Where a live rod leaves the vacuum chamber of a plasma cleaner, an insulator must hold it clear of the earthed rear plate and seal on both. The plate is 15 mm thick, with a 15 mm hole and, from the vacuum side, a flat seat 28.5 mm across and 7.5 mm deep; the rod is 8 mm thick and has a flat 20 mm collar, 4 mm high, whose front must stand 2.5 mm inside the plate's inner face, while outside an insulating cap with a recess 15 mm across and 5 mm deep lies on the plate. O-rings of 11 x 2 mm at the collar and 19 x 2 mm at the seat are to be used, the rod carries about 650 V peak at 13.56 MHz (an estimate), oxygen plasma reaches the inner end, and the yearly need is 200.

Seal faces and insulation come from one turned piece of machinable glass-ceramic. It stands the plasma and is cut straight to size, with no firing to shrink it, which suits 200 a year.

The head is 28 mm across and 6 mm thick, since 7.5 + 2.5 − 4 = 6 mm puts the collar's front where it is wanted. Collar and seat are flat, so the head carries both O-ring grooves, one in each face. At 1.5 mm deep they squeeze the 2 mm cords by 25%. The inner groove ends at 16.4 mm diameter and the outer begins at 19 mm, so they do not thin the head at the same place.

The sleeve is 14.8 mm outside with an 8.2 mm bore. Its 3.3 mm wall sees 650 / 3.3 = about 200 V/mm on average and at most 650 / (4.1 × ln(14.8 / 8.2)) = about 270 V/mm, at the bore, which the ceramic stands many times over. It reaches 4 mm past the plate into the cap's recess, so no straight air gap joins rod and plate. The remaining 1 mm lets the cap seat on the plate first.

The part in FreeCAD (millimetres):

```python
"""Feedthrough bush. The face on the rear plate is z = 0."""

import FreeCAD as App
import Part
from FreeCAD import Vector

END_T = 15
GROOVE = {1.5: (2, 1.15), 2: (2.7, 1.5), 2.5: (3.3, 1.9), 3.53: (4.7, 2.7)}  # face grooves by cord: width, depth
DARK_SPACE = 2.5  # between live and earthed metal, too narrow for a glow
ROD_D = 8
ROD_COLLAR_H = 4
BUSH_D = 28
BUSH_H = 6
BUSH_SLEEVE = 15
BUSH_LAP = 4
BUSH_PLAY = 0.2
ROD_RING, BUSH_RING = (11, 2), (19, 2)
BUSH_SUNK = BUSH_H + ROD_COLLAR_H - DARK_SPACE
BUSH_L = END_T - BUSH_SUNK + BUSH_LAP


def round_bar(d, z0, z1):
    return Part.makeCylinder(d / 2, abs(z1 - z0), Vector(0, 0, min(z0, z1)))


def ring_groove(ring, z, way=-1):
    """A face groove. The O-ring is laid against its inner wall; here the air comes from within the ring,
    and can at most push it to the outer wall, where it seals as well."""
    d, (wide, deep) = ring[0], GROOVE[ring[1]]
    return round_bar(d + 2 * wide, z, z + way * deep).cut(round_bar(d, z, z + way * deep))


def flanged_bush(clear, d, long, flange):
    """The flange stands on z = 0, and the shank reaches long under it."""
    bush = round_bar(flange[0], 0, flange[1]).fuse(round_bar(d, -long, 0))
    return bush.cut(round_bar(clear, -long, flange[1])).removeSplitter()


bush = flanged_bush(ROD_D + BUSH_PLAY, BUSH_SLEEVE - BUSH_PLAY, BUSH_L, (BUSH_D, BUSH_H))
bush = bush.cut(ring_groove(ROD_RING, BUSH_H))
bush = bush.cut(ring_groove(BUSH_RING, 0, 1))

result = bush.removeSplitter()
Part.show(result)
```
